- Needed: 300 a year, one for each filling machine.
- Purpose: carry a light probe that sees the bottle under the nozzle, and let staff reset its height and reach by hand, without tools, for bottles 100 to 250 mm tall.
- Datum: axis of a vertical post, at the probe's height. x runs along the conveyor, y toward the bottle.
- Post: 12 mm across, smooth.
- Probe: 6 mm across, 130 long, 30 g, lying along y at x 17, level with the datum.
- The block travels between two bottle gates. Set for 66 mm bottles, their sides stand at x -14 and x 47. The first moves closer for smaller bottles, so length along x costs bottle range.
- At its lowest, the probe is 28 mm above the post's bracket.
- Wiped down; 10 to 35 °C.

Two round bars have to be held at right angles, 17 mm apart, and each must be free to slide when its clamp is loosened. A small block with two crossing bores does this. I mill it from 16 mm 6061 plate and anodise it.

The bores are 12.1 mm for the post and 6.1 mm for the probe, so both slide by hand. Between them 7.9 mm of metal remains. The probe is guided over the block's full 26 mm.

Each bar is clamped by its own M5 star knob: the post from the operator's side, the probe from the downstream end. Height and reach can then be set one at a time. Both knobs have 7 mm of thread in the block.

Along x the block is only 37 mm long. On the side of the moving gate I leave just 4 mm of wall beside the post's bore, so that the block takes little of the gates' range on small bottles. The post's knob is 22 mm across and reaches x -11, 1 mm past the block. Where knob and gate are level, the gate meets the knob first, after moving 3 mm from its place for 66 mm bottles.

The part in OpenSCAD (millimetres):

```openscad
// Sensor block. Origin on the post's axis.

$fn = 96;

SENSOR_POST_D = 12;
SENSOR_POST_HOLE = 12.1;
KNOB_STUD = 8;
SENSOR_BLOCK_H = 16;
SENSOR_OFFSET = 17;
SENSOR_D = 6;
eps = 0.01;

// A hole that goes in against the z axis.
module drill(d, depth) {
    translate([0, 0, -depth])
        cylinder(d = d, h = depth + eps);
}

difference() {
    linear_extrude(SENSOR_BLOCK_H, center = true)
        difference() {
            translate([SENSOR_OFFSET / 2, 0])
                square([SENSOR_OFFSET + 20, 26], center = true);
            circle(d = SENSOR_POST_HOLE);
        }

    // Sensor
    translate([SENSOR_OFFSET, 13, 0])
        rotate([-90, 0, 0])
            drill(SENSOR_D + 0.1, 26 + eps);

    // Knobs
    translate([0, -SENSOR_POST_D / 2 - KNOB_STUD, 0])
        rotate([90, 0, 0])
            drill(5, KNOB_STUD + 2);
    translate([SENSOR_OFFSET + SENSOR_D / 2 + KNOB_STUD, 0, 0])
        rotate([0, 90, 0])
            drill(5, KNOB_STUD + 2);
}
```
